At ten places in the machine a sheet or plate has to be fixed at right angles to another face. At two more, an M4 screw must stand 15 mm off the first face and push a belt pulley's block along it. We want one small bracket for all twelve. Take the corner where the two faces meet as the datum.

On the first face there is an M4 thread 15 mm from the corner, and the screw goes in from the bracket's side. On the second face the M4 screw comes through the sheet or plate from its far side, also 15 mm from the corner. Nobody can hold a nut behind it.

Most places carry only a cover. The worst one helps to hold a drive belt's end plate: 380 N pulls the second face away from the bracket. Indoors, dry. Total 2,400 a year.

Twelve places with the same screw positions suit a standard angle cut to length. I take 25 × 25 × 4 mm in 6063-T6 and saw it into 20 mm pieces, which are then drilled, tapped and tumbled.

One leg has a 4.5 mm clearance hole, 15 mm from the corner. The other is tapped M4 at the same distance, so the screw from the far side needs no nut. Four millimetres give almost six turns of thread.

The belt's end plate decides the thickness. Its 380 N acts 11 mm from the root of the tapped leg, so the moment is 4.2 Nm. Over a section 20 mm wide and 4 mm thick that is 78 MPa, less than half the alloy's yield strength. A 3 mm angle would see about 150 MPa, too close for a load that changes with every start and stop.

The part in OpenSCAD (millimetres):

```openscad
// Cleat.

$fn = 96;

CLEAT = 25;
CLEAT_T = 4;
CLEAT_L = 20;
CLEAT_HOLE = 15;
SCREW_D = 4;
CLEARANCE = 4.5;
eps = 0.5;

// An angle with its corner at the origin and legs of lengths u and v.
module angle_section(u, v, thickness) {
    polygon([[0, 0], [u, 0], [u, thickness], [thickness, thickness], [thickness, v], [0, v]]);
}

module cleat() {
    difference() {
        rotate([90, 0, 0])
            linear_extrude(CLEAT_L, center = true)
                angle_section(CLEAT, CLEAT, CLEAT_T);

        // Clearance hole for the cleat screw
        translate([CLEAT_HOLE, 0, -eps])
            cylinder(d = CLEARANCE, h = CLEAT_T + 2 * eps);

        // Thread for the cover cleat screw
        translate([-eps, 0, CLEAT_HOLE])
            rotate([0, 90, 0])
                cylinder(d = SCREW_D, h = CLEAT_T + 2 * eps);
    }
}

cleat();
```
